We need a cross-member that ties a pair of motor-carrying rails to the flat guard plate of a camera multirotor, at the rails' mid-length. Take the plate's outer face as the datum and the rails' centreline as the middle.

- Behind the 3 mm plate stand two M3 threaded standoffs, 42.5 mm either side of the middle.
- The rails are 3 mm laminate on edge, with inner faces 35 mm apart. Each has one countersunk M3 hole, 24.3 mm from the plate. There the rail spans 20.2 to 29.5 mm from the plate.
- The plate narrows to 14 mm between two propeller openings at the middle, so stay within that width.

Two motors together push 31 N toward or away from the plate. Assume that one standoff may take it all. The craft flies, so grams count. Dry outdoor use; 800 a year.

The rails' screws enter from the sides, so the part needs threads in its edges. That rules out thin sheet. I mill it from 6 mm 7075 plate as one flat profile, then cross-drill and anodise it.

It is 92 mm wide and 28 mm deep. It tapers from the feet at the standoffs to a 35 mm block between the rails. Each foot is 2 mm thick, to seat a screw head. With all 31 N on one foot, 4.3 mm from its root, the stress is 31 x 4.3 / 4 mm³ = 33 MPa, far below what 7075 bears.

The roots stand 38.2 mm from the middle, so that the screw heads seat flat. An end mill leaves a radius in the inner corner at each root, here 1.3 mm. With the roots at 39 mm, it would reach 0.65 mm under the 5.7 mm head of an M3 button screw; at 38.2 mm it ends 0.15 mm short of the head. The corners where the taper meets the block have the same radius, which ends 20.1 mm from the plate, 0.1 mm short of the rails.

Five windows leave a lattice and save weight. Their corners have a 1.3 mm radius, so a small end mill cuts them. A slot of 23 x 4.2 mm at the rail screws' level lets the tap run out and leaves 6 mm of thread on each side.

CAD program (FreeCAD, mm):

```python
"""Truss. Lies flat; its y is the height in the craft, from midway between its two guard plates.

The outer face of the plate that the truss is screwed to is at y = -17, and the rails lie beyond it, toward -y.
"""

import math

import FreeCAD as App
import Part
from FreeCAD import Vector

PLATE = 3
BAY = 14                                     # half the room between the guard plates
DECK = BAY + PLATE                           # their outer faces
M3_CLEAR = 3.2
TRUSS_POST = 42.5
RAIL_GAP = 35
RAIL_IN = RAIL_GAP / 2
MID_SCREW_Z = -41.3
TRUSS_T, FLANGE, TRUSS_HALF, TRUSS_LOW, TRUSS_KNEE = 6, 2, 46, -45, -35.8
TRUSS_FOOT = 38.2                            # keeps the root's radius clear of the screw's head
TRUSS_WINDOWS = [[(17, -19.5), (37, -19.5), (26, -28.5)], [(14, -21.5), (24.5, -30), (17, -35.5), (1.5, -35.5)]]
TRUSS_CENTRE = [(-12.5, -19.5), (0, -33.5), (12.5, -19.5)]
TRUSS_SLOT = (23, 4.2, -41.3)                # width, height, level
MILL_R = 1.3
SIDES = (-1, 1)


def across_x(half):
    """A whole outline from its half at +x."""
    return half + [(-x, y) for x, y in reversed(half) if x]


def outline(points, radius, rounded):
    """A polygon's face, the corners in rounded given the radius."""
    corners = []
    for before, point, after in zip(points[-1:] + points[:-1], points, points[1:] + points[:1]):
        p = Vector(*point, 0)
        if point not in rounded:
            corners.append([p])
            continue
        u = (Vector(*before, 0) - p).normalize()
        v = (Vector(*after, 0) - p).normalize()
        angle = u.getAngle(v) / 2
        setback = radius / math.tan(angle)
        middle = p + (u + v).normalize() * (radius / math.sin(angle) - radius)
        corners.append([p + u * setback, middle, p + v * setback])
    edges = []
    for corner, following in zip(corners, corners[1:] + corners[:1]):
        if len(corner) == 3:
            edges.append(Part.Arc(*corner).toShape())
        edges.append(Part.LineSegment(corner[-1], following[0]).toShape())
    return Part.Face(Part.Wire(edges))


under = -DECK - FLANGE
half = [(TRUSS_HALF, -DECK), (TRUSS_HALF, under), (TRUSS_FOOT, under), (TRUSS_FOOT, under - 2), (RAIL_IN + 2, TRUSS_KNEE), (RAIL_IN, TRUSS_KNEE), (RAIL_IN, TRUSS_LOW)]
inner = [(TRUSS_FOOT, under), (RAIL_IN, TRUSS_KNEE)]  # corners that the end mill leaves round
up = Vector(0, 0, TRUSS_T)
part = outline(across_x(half), MILL_R, across_x(inner)).extrude(up)

width, height, level = TRUSS_SLOT
slot = across_x([(width / 2, level + height / 2), (width / 2, level - height / 2)])
windows = [TRUSS_CENTRE, *TRUSS_WINDOWS, *[[(-x, y) for x, y in w] for w in TRUSS_WINDOWS], slot]
for window in windows:
    part = part.cut(outline(window, MILL_R, window).extrude(up))

for s in SIDES:
    part = part.cut(Part.makeCylinder(M3_CLEAR / 2, FLANGE, Vector(s * TRUSS_POST, -DECK, TRUSS_T / 2), Vector(0, -1, 0)))
    part = part.cut(Part.makeCylinder(1.5, RAIL_IN - 5, Vector(s * RAIL_IN, MID_SCREW_Z, TRUSS_T / 2), Vector(-s, 0, 0)))

result = part
Part.show(result)
```
